Please draw the cover over the front bay of a rover's hull. It keeps rain and grit off motors and gears, and its edges are bedded in sealant.

With x forward from the hull's middle, the bay to cover runs from x 158, where another deck sheet begins, to the front plate at x 271. The hull sides' outer faces are at y ±97. Their top edges have M4 threads at x 178, 201 and 245, y ±93. An arm base clamps the sheet at x 178 and a panel frame at 201, so the top must be flat there.

Two pad eyes for van straps sit at x 240, y ±41, each with two M3 bolts 36 mm apart along x. A strap can pull 200 N along the deck. We make five a year.

This is a lid that other parts clamp down, so it stays a flat sheet: 113 × 194 mm of 2 mm 5052, which stands up well to weather. It ends flush with the hull sides and butts against the next sheet at x 158.

Six 4.5 mm holes take the M4 screws into the hull sides. Four of them also hold the arm base and the panel frame, so only the front two are there for the sheet alone.

Each pad eye has two 3.4 mm holes for bolts with nuts underneath, as 2 mm of aluminium is too thin for a good M3 thread. The strap's 200 N puts 100 N on each bolt. In bearing that is 100 / (3 × 2) = 17 MPa, so no backing plate is needed. Laser cutting makes outline and holes in one go.

The model, in CadQuery:

```python
"""Front deck."""

import cadquery as cq

CLEAR = {2: 2.4, 3: 3.4, 4: 4.5, 5: 5.5, 6: 6.6}
HULL_X = 273
HULL_Y = 97
SHEET, SIDE_T = 2, 8
BAY_X = HULL_X - SHEET
EDGE_Y = HULL_Y - SIDE_T / 2
NOSE_SCREW_X = 245
DECK_SEAM_X = 158  # the two decks meet under the arm base
LOOP_X, LOOP_Y, LOOP_SPAN = 240, 41, 36
BASE_SCREWS_X = (138, 178)
FRAME_X = (215, -252)
BAR_SCREW = 14  # behind the face of the bar

TOP_SCREWS_X = (NOSE_SCREW_X, BASE_SCREWS_X[1], FRAME_X[0] - BAR_SCREW)

result = (
    cq.Workplane("XY", origin=(DECK_SEAM_X, 0, 0))
    .box(BAY_X - DECK_SEAM_X, 2 * HULL_Y, SHEET, centered=(False, True, False))
    .faces(">Z")
    .workplane(origin=(0, 0, 0))
    .pushPoints([(x, s * EDGE_Y) for x in TOP_SCREWS_X for s in (1, -1)])
    .hole(CLEAR[4])
    .faces(">Z")
    .workplane(origin=(LOOP_X, 0, 0))
    .rarray(LOOP_SPAN, 2 * LOOP_Y, 2, 2)
    .hole(CLEAR[3])
)
```
